- Fixed journal for the swinging joints of a mower's deck lift. One sleeve should serve all eight.
- Turning on it: a dry bush, 16 mm bore, 10 mm wide and 18 mm outside, centred in a 9.5 mm steel arm. It needs a few millimetres of side play, so that welded parts don't bind.
- Through it: an M12 bolt at 45 N·m, which clamps it between a flat steel face and a 24 mm washer.
- At the frame pivots, a 10 mm high nut on the arm's outer side sweeps past that flat face and must clear it, whatever the side play.
- Load: about 650 N across the joint on bumps.
- Wet and dusty, no greasing.
- 4,000 a year.

The bolt has to be tight while the arm stays free, so the sleeve takes the clamp and is longer than the bush. Its journal is 13 mm long for a 10 mm bush: 3 mm of float. At 15.9 mm diameter it runs with 0.1 mm of play, and 650 N on the bush is only about 4 MPa.

A collar 11 mm long holds the arm off the flat face. With the arm as close as it can float, the 10 mm nut still passes with 1.2 mm to spare. The collar is 25 mm across, wider than the 18 mm bush, so the arm can't slip over it.

At 45 N·m the bolt pulls about 19 kN. The narrowest ring is the journal's chamfered end, 15.1 mm outside and 12.5 mm inside, which carries it at about 330 MPa. Drawn 11SMnPb30 bar stands that, but the torque shouldn't be raised.

Turned from bar, then zinc plated.

The model, in build123d:

```python
"""Pivot sleeve."""

from build123d import *

AXLE_BORE = 12.5
BUSH = (16, 18, 10)
SLEEVE, JOURNAL_D = (25, 11, 13), BUSH[0] - 0.1  # collar diameter, collar, journal, on which the bush floats 3; its bolt is drawn up to 45 N m


def turned(profile):
    """A round piece from its half section (radius, z)."""
    with BuildPart() as piece:
        with BuildSketch(Plane.XZ):
            Polygon(*profile, align=None)
        revolve(axis=Axis.Z)
    return piece.part


def sleeve_outside(size, d):
    """A collar, and a journal or neck of diameter d."""
    r, collar = size[0] / 2, size[1]
    return [(r, 0), (r, collar), (d / 2, collar), (d / 2, collar + size[2] - 0.4), (d / 2 - 0.4, collar + size[2])]


outside = sleeve_outside(SLEEVE, JOURNAL_D)
bore = AXLE_BORE

result = turned(outside + [(bore / 2, outside[-1][1]), (bore / 2, 0)])
```
